The counterweight arm of a camera boom is an open box that bends down by 45 degrees behind the boom, and it needs a cross wall at that bend to keep it square. Up to 220 kg of steel plates hang beyond it. When the rig runs into its end buffer with the boom across the track, they push sideways at 10.7 m/s², or 2.4 kN. The wall stands upright between two 12 mm side plates whose inner faces are 380.2 mm apart. Heights are from the boom's pivot axis: the 10 mm top plate has its underside at 430 mm, and the side plates' lower edge is at 66 mm. Crews lift the arm onto the boom by hand, so it should be light. Six a year.

The sideways push tries to fold the box into a parallelogram, so what counts is stiffness across the diagonals. I take a 10 mm plate of 5052-H32, 380.2 × 348 mm, welded to both sides and to the top plate.

A full plate would do, but most of it would idle. Four triangular windows leave a frame about 30 mm wide and two crossing diagonals, and take out some 48% of the metal. Each diagonal is 34 mm wide. If one carried the whole 2.4 kN, it would see 2.4 / 0.755 = 3.2 kN, or about 9 MPa on 34 × 10 mm.

The windows' corners have 8 mm radii, which keep sharp notches out of the loaded strips. The laser cuts windows and outline in one pass, so the lightening needs no second process. The lower edge stays 16 mm above that of the side plates.

CAD program (OpenSCAD, mm):

```openscad
// Tail web.

$fn = 96;

PLATE = 10;

TAIL_IN = 190.1;
TAIL_LOW = 66;
TAIL_TOP = 440;
TAIL_KNEE = -385;

// A polygon with round corners.
module shape(points, radius) {
    offset(r = radius) offset(delta = -radius) polygon(points);
}

// Four triangular windows that leave a frame and its two diagonals.
module cross_braces(x0, x1, half) {
    middle = (x0 + x1) / 2;
    bar = 24;
    for (s = [1, -1])
        shape([[x0 + bar, s * half], [x1 - bar, s * half], [middle, s * bar]], 8);
    for (side = [[x0, -1], [x1, 1]])
        shape([[side[0], bar - half], [side[0], half - bar], [middle + side[1] * bar, 0]], 8);
}

translate([TAIL_KNEE + 12, 0, 0])
    rotate([180, -90, 0])
        linear_extrude(PLATE)
            difference() {
                translate([TAIL_LOW + 16, -TAIL_IN])
                    square([TAIL_TOP - PLATE - TAIL_LOW - 16, 2 * TAIL_IN]);
                cross_braces(TAIL_LOW + 48, TAIL_TOP - 42, 160);
            }
```
